Three small gears on the side of an exhibition arm's bracket need a cover that keeps fingers out and also keeps the gears on their shafts, since nothing else does. With the worm shaft as datum, x toward the tail and z up, the gears of module 0.6 have 40 teeth at (0, 0), 38 at (−4.1, 23.0) and 18 at (12.2, 27.4), and lie 0.5 to 6.5 mm off the bracket; their shafts are 6, 4 and 6 mm thick, the last two end 11 mm off the bracket, and the first runs on through the cover. The bracket has M2.5 fixing points at (−35, 39.5), (−4, 39.5), (−35, −19) and (10, −19), and the swung-out arm passes at x above 16 mm and within 10 mm of z = 0; one a year, indoors.

The cover needs three overlapping round pockets, inner pads and a stepped outline, all in one thin shell. Milling that from a block is slow, so it is printed in nylon powder.

It is 12 mm deep with a 2 mm floor. The pockets clear the tooth tips by 0.7 mm, and a further pocket beside them saves material. Over each gear a 10 mm pad comes down to 6.9 mm off the bracket, 0.4 mm clear of the gear's face, so a gear can't leave its shaft. Holes in the pads let the shafts' ends in, and only the worm shaft's goes right through.

Below z = 13 mm the outline stops at x = 15 mm, which lets the arm pass. Above that it widens to 28 mm to cover the small gear.

The four screws sit 9.3 mm up in counterbores, so their heads stay below the surface. Lobes, two plain holes, two pits and a mock screw slot dress the outside.

The part in build123d (millimetres):

```python
"""Gear cover. x points toward the tail and y up, with the worm shaft at (70, 0); z counts off the bracket's face. Three of the five lobes lie over the gears' shafts."""

import math
from functools import cache
from build123d import *

BASE = (Align.CENTER, Align.CENTER, Align.MIN)


def polar(radius, angle, centre=(0, 0)):
    return centre[0] + radius * math.cos(math.radians(angle)), centre[1] + radius * math.sin(math.radians(angle))


CLEAR = {1.6: 2, 2: 2.4, 2.5: 2.9, 3: 3.4, 4: 4.5, 5: 5.5, 6: 6.6}  # ISO 273 medium; M1.6, whose holes are printed, coarse
CARRIER_T = 3
CARRIER_FAR = 81
WORM_X = 70
ROD_D = 6
TRAIN_MODULE = 0.6
TRAIN_TEETH = (18, 38, 40)
TRAIN_Y = 71.5
TRAIN_PIN_D = 4
TRAIN_OUT = (WORM_X, 0)  # (x, y) of the worm shaft
TRAIN_MID = polar(TRAIN_MODULE * (TRAIN_TEETH[1] + TRAIN_TEETH[2]) / 2, 100, TRAIN_OUT)
TRAIN_IN = polar(TRAIN_MODULE * (TRAIN_TEETH[0] + TRAIN_TEETH[1]) / 2, 15, TRAIN_MID)
CASE_EDGE = [(30, -24, 4), (85, -24, 5), (85, 13, 2), (98, 13, 3), (98, 44, 3), (30, 44, 3)]
COVER_H, COVER_WALL, COVER_SCREWS, COVER_SCREW_SEAT = 12, 2, [(35, 39.5), (66, 39.5), (35, -19), (80, -19)], 9.3
COVER_HOLES, COVER_PITS = [(76, 39.5), (94, 39.5)], [(67, 15.5), (62, 10)]


def outline(points, plane=Plane.XY):
    """A sketch through corners (x, y); a third number rounds the corner, or chamfers it if it is negative."""
    corners = [p[:2] for p in points]
    if sum(a[0] * b[1] - b[0] * a[1] for a, b in zip(corners, corners[1:] + corners[:1])) < 0:
        corners.reverse()
    with BuildSketch(plane) as sketch:
        Polygon(*corners, align=None)
        for x, y, size in (p for p in points if len(p) == 3):
            corner = sketch.vertices().sort_by_distance((x, y, 0))[0]
            fillet(corner, size) if size > 0 else chamfer(corner, -size)
    return sketch.sketch


def half_section(*points):
    """The sketch (radius, z) that a round piece is revolved from."""
    return outline(list(points), Plane.XZ)


@cache
def hole_tool(*points):
    with BuildPart() as tool:
        revolve(half_section(*points), Axis.Z)
    return tool.part


def drill(d, depth, point=False):
    """A hole down from each current location, with the drill's point if it is blind."""
    add(hole_tool((0, 0), (d / 2, 0), (d / 2, -depth), (0, -depth - 0.3 * d * point)), mode=Mode.SUBTRACT)


lobes = [((66, 0), 18.5, 4), ((49, 25), 13, 3), ((44, 8), 12, 2.5), ((TRAIN_IN[0] + 4.5, TRAIN_IN[1] - 1), 9.5, 3.5), (TRAIN_MID, 4.5, 5)]
gears, above = CARRIER_FAR - CARRIER_T - TRAIN_Y + 0.4, COVER_H - COVER_WALL
with BuildPart() as cover:
    extrude(outline(CASE_EDGE), COVER_H)
    for centre, radius, rise in lobes:
        add(hole_tool((0, 0), (radius, 0), (radius, rise + 1, min(rise, 3) - 0.6), (0, rise + 1)).moved(Pos(*centre, COVER_H - 1)))
    add(hole_tool((0, 0), (10, 0), (10, 8, 1.5), (5.5, 8), (5.5, 12, 1), (0, 12)).moved(Pos(*TRAIN_OUT, COVER_H - 1)))
    with BuildSketch():
        for centre, teeth in zip((TRAIN_IN, TRAIN_MID, TRAIN_OUT), TRAIN_TEETH):
            with Locations(centre):
                Circle(TRAIN_MODULE * (teeth + 2) / 2 + 0.7)
        add(outline([(33, -13, 3), (60, -13), (60, 31), (33, 31, 3)]))
    extrude(amount=above, mode=Mode.SUBTRACT)
    with Locations(*[(*centre, gears) for centre in (TRAIN_IN, TRAIN_MID, TRAIN_OUT)]):
        Cylinder(5, above - gears, align=BASE)  # these keep the gears on their shafts
    for centre, d, depth in ((TRAIN_IN, ROD_D + 1, COVER_H), (TRAIN_MID, TRAIN_PIN_D + 0.2, COVER_H), (TRAIN_OUT, ROD_D + 1, 2 * COVER_H)):
        with Locations((*centre, depth)):
            drill(d, depth)
    with Locations(*[(*spot, COVER_SCREW_SEAT) for spot in COVER_SCREWS]):
        drill(CLEAR[2.5], COVER_SCREW_SEAT)
        Cylinder(2.6, COVER_H, align=BASE, mode=Mode.SUBTRACT)
    with Locations(*[(*spot, COVER_H) for spot in COVER_HOLES]):
        drill(3.5, COVER_H)
    with Locations(*[(*spot, COVER_H + lobes[0][2]) for spot in COVER_PITS]):
        drill(3, 1.5)
    with Locations(Pos(*TRAIN_MID, COVER_H + lobes[-1][2]) * Rot(0, 0, 30)):
        Box(9, 1, 2, mode=Mode.SUBTRACT)  # a painted-over screw head

result = cover.part
```
